The front idler of a small vehicle's track slides lengthwise, pushed forward by a coil spring of 32 mm outside and 25 mm inside diameter with 330 N. Measured back from the idler's axis at rest, the spring reaches from 16 mm to a fixed washer at 102 mm; through that washer comes a fixed 12 mm screw, whose 15.8 mm head has its rear shoulder at 44 mm, sloping back 20° toward the shank. Design the link between axle and spring: it holds the axle's 18.04 mm middle square to the screw, lets the idler go 40 mm forward and 3 mm back to solid stops, and takes 1.3 kN from the track at the rear stop, in mud, within a 40 mm cylinder. Two are needed, for one vehicle a year.

One turned piece can be axle mount, guide and both stops. At the front is a 32 mm eye, 32 mm long, whose 18 mm cross hole is reamed for a press on the axle; its rear face is the spring's seat.

A 22 mm tube runs back from it inside the spring, with 1.5 mm of room all round. It ends at 99 mm, so it meets the washer after 3 mm. At 1.3 kN its 179 mm² section sees only 7 MPa, so 6061-T6 is ample, and anodising protects it.

The 16 mm bore guides the screw's head. At 84 mm it narrows to 12.2 mm for the last 15 mm, which guides the shank, and this lip meets the head after 40 mm of forward travel. Guided at two places, the tube keeps the axle square. The bore is open at the front, so the screw goes in there before the axle is pressed in.

The model, in build123d:

```python
"""Push tube. Its eye is pressed on the idler's axle. It carries the spring, slides on the greased jack screw and so keeps the axle square.
Its end meets the fixed washer when the drive pulls the idler back, and its lip meets the screw's head when the idler has gone 40 mm forward."""

import math
from build123d import *

COLLAR_D = 18
RECOIL = 3
TENSION_L = 86
TENSION_D = 32
PUSH_EYE = 16
PUSH_D = 22
PUSH_BORE = 16
PUSH_LIP = 15
PUSH_LIP_D = 12.2
CUT = Mode.SUBTRACT


def tan(degrees):
    return math.tan(math.radians(degrees))


def outline(corners, plane=Plane.XY):
    """A closed sketch through corners (a, b) or (a, b, radius)."""
    with BuildSketch() as flat:
        with BuildLine():
            Polyline(*[c[:2] for c in corners], close=True)
        make_face()
        for a, b, r in (c for c in corners if c[2:] and c[2]):
            fillet(flat.vertices().sort_by_distance((a, b, 0))[0], r)
    face = flat.face()
    return plane * (face if face.normal_at().Z > 0 else -face)


def half_section(*corners):
    """The section of a turned piece from corners (diameter, z) or (diameter, z, chamfer)."""
    spots, points = [Vector(c[0] / 2, c[1]) for c in corners], []
    for k, (spot, corner) in enumerate(zip(spots, corners)):
        neighbours = spots[k - 1], spots[(k + 1) % len(spots)]
        points += [spot + (n - spot).normalized() * corner[2] for n in neighbours] if corner[2:] else [spot]
    return outline([(p.X, p.Y) for p in points], Plane.XZ)


def holes(d, spots, plane=Plane.XY, reach=(-1000, 1000)):
    """Holes square to the plane."""
    add([Solid.make_cylinder(d / 2, reach[1] - reach[0], Plane(plane.from_local_coords((*p, reach[0])), plane.x_dir, plane.z_dir)) for p in spots], mode=CUT)


TENSION_SEAT = PUSH_EYE + TENSION_L
PUSH_END = TENSION_SEAT - RECOIL
PUSH_FLOOR = PUSH_END - PUSH_LIP
DRILL_SLOPE = tan(20) / 2  # of a carbide drill's point, on the diameter

with BuildPart() as tube:
    revolve(half_section((PUSH_BORE, -PUSH_EYE), (TENSION_D, -PUSH_EYE, 1), (TENSION_D, PUSH_EYE, 0.5), (PUSH_D, PUSH_EYE), (PUSH_D, PUSH_END, 1),
                         (PUSH_LIP_D, PUSH_END), (PUSH_LIP_D, PUSH_FLOOR + (PUSH_BORE - PUSH_LIP_D) * DRILL_SLOPE), (PUSH_BORE, PUSH_FLOOR)))
    holes(COLLAR_D, [(0, 0)], Plane.YZ)

result = tube.part
```
